Everything that plugs into our 2U power switch does so at its back, and this panel carries it. Datum: mid-width, panel's outer face, underside of the case; x to the right seen from the front, mm.

It stands between side walls 429.4 apart, from the floor at z 1.2 to the cover at z 86.9. The walls' top flanges reach in to x ±204.9. M3 case screws enter 6 ahead of the outer face: top x -203.2, 26, 203.2; floor x -166, 43.5, 166; sides z 43.5.

- Four C13 blocks, 97.5 x 33.5: x -15 and 102, z 24.5 and 63.5. They clip behind their long edges, 36 either side of the middle.
- Two C19 bodies, 38.5 x 30.5: x -101, same heights.
- Two breakers, guard 18.6 x 32: x 167 and 190, z 44; M3 21.1 above and below.
- M25 cord glands: x -188 and -144, z 28.
- M4 bonding stud: x -160, z 74. Rating label, 72 x 24: x -166, z 66.

Pulls: cord 100 N, C13 plug 50 N, C19 plug 60 N. We build 4,000 a year.

Two rows of outlets set the thickness. Their cut-outs are 34 mm high at 39 mm pitch, so only a 5 mm strip of steel, 98.5 mm long, is left between them. Drawing an end plug puts half of 50 N on that strip, 13.25 mm from its end. As a beam fixed at both ends it sees 25 x 13.25 x 85.25²/98.5² = 248 N mm. At 1.5 mm thick that is 132 MPa. At 1.2 mm it would be 207 MPa, close to the 235 MPa at which S235 yields, and the strip would be half as stiff.

The panel is punched, folded and powder coated. Four flanges, 11 mm deep, stiffen its edges and take clinched nuts in 4.2 mm holes, so every case screw goes in from outside. The top flange is mitred to meet those of the side walls. The panel is 428.8 mm wide, which leaves 0.3 mm a side for two coats and the scatter of the bends.

The C13 cut-outs are 1 mm longer than the blocks, as long plastic bodies swell.

CAD program (build123d, mm):

```python
"""Rear panel."""

from build123d import *

WIDTH, DEPTH, HEIGHT = 431.8, 236.2, 88.1
SHEET = 1.2
SIDE, WALL_TOP = WIDTH / 2, HEIGHT - SHEET
FLANGE, MITRE = 11, 0.2  # width of the flanges, and the mitre's setback along y from the case corner's diagonal
PANEL, PANEL_BEND = 1.5, 1.2
PANEL_RELIEF = 1.5 * PANEL + PANEL_BEND
FOLD_PLAY = 0.3  # a side, for two coats and the scatter of the bends
PANEL_HALF = SIDE - SHEET - FOLD_PLAY
REAR_IN = 6
CORNER_IN = 12.7
REAR_SCREWS = [(x, DEPTH - REAR_IN) for x in (CORNER_IN - SIDE, 26, SIDE - CORNER_IN)]
FLOOR_SCREWS = [(x, DEPTH - REAR_IN) for x in (-166, 43.5, 166)]
END_SCREW_Z = 43.5
M4 = 4
CLEAR_M3 = 3.4
CLINCH_HOLE = 4.2
PANEL_STUD = (-160, 74)
BANK_Z = [63.5, 24.5]
GLAND_X, GLAND_Z, GLAND_HOLE = [-188, -144], 28, 25.3  # gland hole M25
C19_X, GANG_X = -101, [102, -15]
BREAKERS_AT = [(190, 44), (167, 44)]  # upright
GANG_PITCH = 24
OUTLET_WALL = 1.5
OUTLET_PLAY = 0.5
C13_WELL = (22.5, 30.5)
C19_WELL = (35.5, 27.5)
GANG = (4 * GANG_PITCH + OUTLET_WALL, C13_WELL[1] + 2 * OUTLET_WALL)
GANG_WINDOW = (GANG[0] + 2 * OUTLET_PLAY, GANG[1] + OUTLET_PLAY)  # the long gang has room to swell
C19 = (C19_WELL[0] + 2 * OUTLET_WALL, C19_WELL[1] + 2 * OUTLET_WALL)
BREAKER_GUARD = (32, 18.6)
BREAKER_SCREWS = 42.2
CUT = Mode.SUBTRACT
ON = (Align.CENTER, Align.CENTER, Align.MIN)


def both(half, middle=0):
    return middle - half, middle + half


def rods(d, z, at=((0, 0),), mode=Mode.ADD):
    """Upright cylinders between two heights."""
    with Locations(*[(x, y, min(z)) for x, y in at]):
        Cylinder(d / 2, abs(z[1] - z[0]), align=ON, mode=mode)


def pull(sketch, span, plane=Plane.XY, taper=0, mode=Mode.ADD):
    """Extrudes a sketch between two values of the axis square to its plane; with taper, its walls lean in by that draft."""
    normal = Vector(*(abs(v) for v in plane.z_dir))
    start = Plane(normal * span[0], z_dir=normal * (span[1] - span[0]))
    prism = extrude(Pos(start.origin) * plane.location * sketch, abs(span[1] - span[0]), dir=start.z_dir, mode=Mode.PRIVATE if taper else mode)
    if taper:
        add([solid.draft(solid.faces().filter_by(start, reverse=True), start, taper) for solid in prism.solids()], mode=mode)


def outline(*points):
    with BuildSketch(mode=Mode.PRIVATE) as sketch:
        Polygon(*points, align=None)
    return sketch.sketch


def pads(size, at=((0, 0),), radius=0):
    """Rectangles of one size, with round corners if a radius is given."""
    with BuildSketch(mode=Mode.PRIVATE) as sketch:
        with Locations(*at):
            RectangleRounded(size[0], size[1], radius) if radius else Rectangle(size[0], size[1])
    return sketch.sketch


def discs(d, at=((0, 0),)):
    with BuildSketch(mode=Mode.PRIVATE) as sketch:
        with Locations(*at):
            Circle(d / 2)
    return sketch.sketch


def strip(points, thick, radius):
    """The section of a bent sheet whose middle runs through the points; radius is the inside one."""
    line = [Vector(*p) for p in points]
    ways = [(b - a).normalized() for a, b in zip(line, line[1:])]
    sides, corners = {1: [], -1: []}, []
    for point, before, after in zip(line, ways[:1] + ways, ways + ways[-1:]):
        mitre = Vector(0, 0, 1).cross(before + after) / (1 + before.dot(after))
        left = before.cross(after).Z
        for side, edge in sides.items():
            edge.append(point + mitre * (side * thick / 2))
            if abs(left) > 1e-6:
                corners.append((edge[-1], radius if side * left > 0 else radius + thick))
    with BuildSketch(mode=Mode.PRIVATE) as sketch:
        Polygon(*sides[-1], *sides[1][::-1], align=None)
        for corner, r in corners:
            fillet(sketch.vertices().sort_by_distance(corner)[0], r)
    return sketch.sketch


def grid(pitch, count, middle=(0, 0)):
    return [(middle[0] + (i - (count[0] - 1) / 2) * pitch[0], middle[1] + (j - (count[1] - 1) / 2) * pitch[1]) for i in range(count[0]) for j in range(count[1])]


def spread(pattern, places):
    """The points of a pattern at each of several places."""
    return [(x + u, y + v) for x, y in places for u, v in pattern]


def grown(size, by):
    return size[0] + by, size[1] + by


mid, half = PANEL / 2, PANEL_HALF
low, top, root, lid = SHEET + mid, WALL_TOP - mid, half - PANEL_RELIEF, (WALL_TOP - PANEL, WALL_TOP)
with BuildPart() as panel:
    pull(strip([(-FLANGE, low), (-mid, low), (-mid, top), (-FLANGE, top)], PANEL, PANEL_BEND), both(root), Plane.YZ)
    pull(strip([(mid - half, -FLANGE), (mid - half, -mid), (half - mid, -mid), (half - mid, -FLANGE)], PANEL, PANEL_BEND), (SHEET + PANEL_RELIEF, WALL_TOP - PANEL_RELIEF))
    for way in (-1, 1):
        pull(outline((way * root, MITRE + root - SIDE), (way * (SIDE - FLANGE - MITRE), -FLANGE), (way * root, -FLANGE)), lid, mode=CUT)  # mitre to the side's flange
    for opening in (
        discs(GLAND_HOLE, [(x, GLAND_Z) for x in GLAND_X]),
        pads(GANG_WINDOW, [(x, z) for x in GANG_X for z in BANK_Z]),
        pads(grown(C19, OUTLET_PLAY), [(C19_X, z) for z in BANK_Z]),
        pads(grown(BREAKER_GUARD[::-1], OUTLET_PLAY), BREAKERS_AT),
        discs(M4, [PANEL_STUD]),
        discs(CLEAR_M3, spread(grid((0, BREAKER_SCREWS), (1, 2)), BREAKERS_AT)),
    ):
        pull(opening, (-PANEL, 0), Plane.XZ, mode=CUT)
    rods(CLINCH_HOLE, lid, spread(REAR_SCREWS, [(0, -DEPTH)]), CUT)
    rods(CLINCH_HOLE, (SHEET, SHEET + PANEL), spread(FLOOR_SCREWS, [(0, -DEPTH)]), CUT)
    pull(discs(CLINCH_HOLE, [(-REAR_IN, END_SCREW_Z)]), both(SIDE), Plane.YZ, mode=CUT)

result = panel.part
```
